In a robot's two-stage belt drive, this is the large pulley of the first stage, on the intermediate shaft. Datum: the top face of the shaft's upper bearing.
- Belt: HTD 3M, 15 mm wide, 66 teeth; its middle runs 2.5 mm below the datum.
- Shaft: 10 mm, with a 3 mm key standing out 1.2 mm and starting 0.5 mm above the datum.
- Bearing: 8 mm wide; inner ring 15 mm outside, turning; outer ring 26 mm, in a fixed housing 32 mm across that ends at the datum.
- Housing foot: 19 mm below the datum. Its three M4 screws, on a 46 mm circle, have heads up to 14.2 mm below it. They take a 3 mm hex key with the pulley on, and shift ±2 mm as the housing slides.
- Next pulley: rests on top, 6 mm above the datum.
- Torque: 3.0 N m peak.
- 1,000 a year.

The belt runs below the top of the bearing, so the pulley has to hang round the housing like a cup. The belt's pull then passes within 1.5 mm of the bearing's middle and hardly tips the shaft.

I turn it from 66-tooth HTD bar in 6061, which saves cutting teeth, and broach the keyway. It is 17 mm high, 1 mm over the belt on each side. The cup is 55 mm across inside and leaves 2.4 mm of rim under the tooth grooves.

The web is 6 mm thick and seats on the bearing's inner ring. A 1 mm relief from 14 to 37 mm diameter keeps it off the outer ring and the housing. The key's full width bears over 4 mm of web, at about 140 MPa at peak.

Three 7.5 mm holes in the web let the hex key reach the housing's screws. The key is 3.5 mm across corners and the screws shift 4 mm in all, which just fits.

The part in FreeCAD (millimetres):

```python
"""Cup pulley. Hangs round the upper bearing, and seats on its inner ring.

Origin on the shaft's axis at the open lower rim, 11 mm below the datum; +z is up.
CUP_Z and the belt's z are heights in the robot, where the datum lies at 265.
"""

import math
import FreeCAD as App
import Part
from FreeCAD import Vector

EDGE = 0.5  # lead-in chamfers
PULLEY_KEY = (3, 16, 1.8, 0.2)
HTD_3M = dict(name="3M", pitch=3, land=0.381, back=0.8, height=1.22, tip=0.87, root=0.3, room=0.06, flange=1.6)
FIRST_BELT = dict(HTD_3M, small=18, large=66, teeth=79, width=15, z=262.5, heading=194)  # pulls 96 N at peak torque, and bears 135
KEYWAY_DEPTH = 1.4
COUNTER_D = 10
HOUSING_PCD = 46
CUP_Z, CUP_WEB, CUP_ROOM, CUP_RELIEF, CUP_KEY_HOLE = (254, 271), 6, 55, (14, 37, 1), 7.5  # a key reaches the housing's screws through the web


def polar(r, degrees, about=(0, 0)):
    return about[0] + r * math.cos(math.radians(degrees)), about[1] + r * math.sin(math.radians(degrees))


def circle_of(pcd, count, start=0):
    return [polar(pcd / 2, start + 360 * k / count) for k in range(count)]


def stepped(steps, z, inside=False, edge=EDGE):
    """A lathe contour (r, z) from z upward through steps (diameter, z of its end), with its outer corners chamfered."""
    sharp, sign = [], -1 if inside else 1
    for d, end in steps:
        sharp += [(d / 2, z), (d / 2, end)]
        z = end
    points = []
    for k, (r, z) in enumerate(sharp):
        other = k + 1 if k % 2 else k - 1
        if edge and (not 0 <= other < len(sharp) or sign * (r - sharp[other][0]) > edge):
            points += [(r, z - edge), (r - sign * edge, z)] if k % 2 else [(r - sign * edge, z), (r, z + edge)]
        else:
            points.append((r, z))
    return points


def turn(outside, inside=None):
    """Revolves the section between two lathe contours."""
    inside = inside or [(0, outside[0][1]), (0, outside[-1][1])]
    points = [Vector(r, 0, z) for r, z in [*outside, *inside[::-1]]]
    section = Part.Face(Part.makePolygon(points + points[:1]))
    return section.revolve(Vector(0, 0, 0), Vector(0, 0, 1), 360)


def pitch_r(belt, pulley):
    return belt[pulley] * belt["pitch"] / (2 * math.pi)


def tooth(belt, room=0):
    """Seven points (along, below the land) on the three arcs of a tooth, or with room of its groove."""
    tip, root, depth = belt["tip"], belt["root"], belt["height"] + room
    lean = math.degrees(math.asin((depth - tip - root) / (tip + root)))
    half = [polar(root, a, (polar(tip + root, lean)[0], root)) for a in (270, 225 - lean / 2, 180 - lean)]
    return [(-u, h) for u, h in half] + [(0, depth)] + half[::-1]


def arcs(points):
    points = [Vector(x, y, 0) for x, y in points]
    return [Part.Arc(*points[k:k + 3]).toShape() for k in range(0, len(points) - 2, 2)]


def pulley_r(belt, pulley):
    return pitch_r(belt, pulley) - belt["land"]


def toothed(belt, pulley, turn=0):
    """The section of a belt's small or large pulley; a groove lies at that angle."""
    r, step = pulley_r(belt, pulley), 360 / belt[pulley]
    groove = [(r - h, math.degrees(u / (r - h))) for u, h in tooth(belt, belt["room"])] + [(r, step / 2)]
    points = [polar(radius, turn + step * k + a) for k in range(belt[pulley]) for radius, a in groove]
    return Part.Face(Part.Wire(arcs(points + points[:1])))


def ring_groove(inside, outside, z0, z1):
    return turn([(outside / 2, z0), (outside / 2, z1)], [(inside / 2, z0), (inside / 2, z1)])


def keyway(shaft_d, width, depth, z0, z1):
    return Part.makeBox(shaft_d / 2 + depth, width, z1 - z0, Vector(0, -width / 2, z0))


CUP_H = CUP_Z[1] - CUP_Z[0]
CUP_SEAT = CUP_H - CUP_WEB
CUP_IN, CUP_KEY_HOLES = stepped([(CUP_ROOM, CUP_SEAT), (COUNTER_D, CUP_H)], 0, True, 0.3), circle_of(HOUSING_PCD, 3)

pulley = toothed(FIRST_BELT, "large").extrude(Vector(0, 0, CUP_H))
pulley = pulley.cut(turn(CUP_IN))
pulley = pulley.cut(ring_groove(*CUP_RELIEF[:2], CUP_SEAT, CUP_SEAT + CUP_RELIEF[2]))
for x, y in CUP_KEY_HOLES:
    pulley = pulley.cut(Part.makeCylinder(CUP_KEY_HOLE / 2, CUP_H, Vector(x, y, 0)))
pulley = pulley.cut(keyway(COUNTER_D, PULLEY_KEY[0], KEYWAY_DEPTH, 0, CUP_H))

result = pulley
Part.show(result)
```
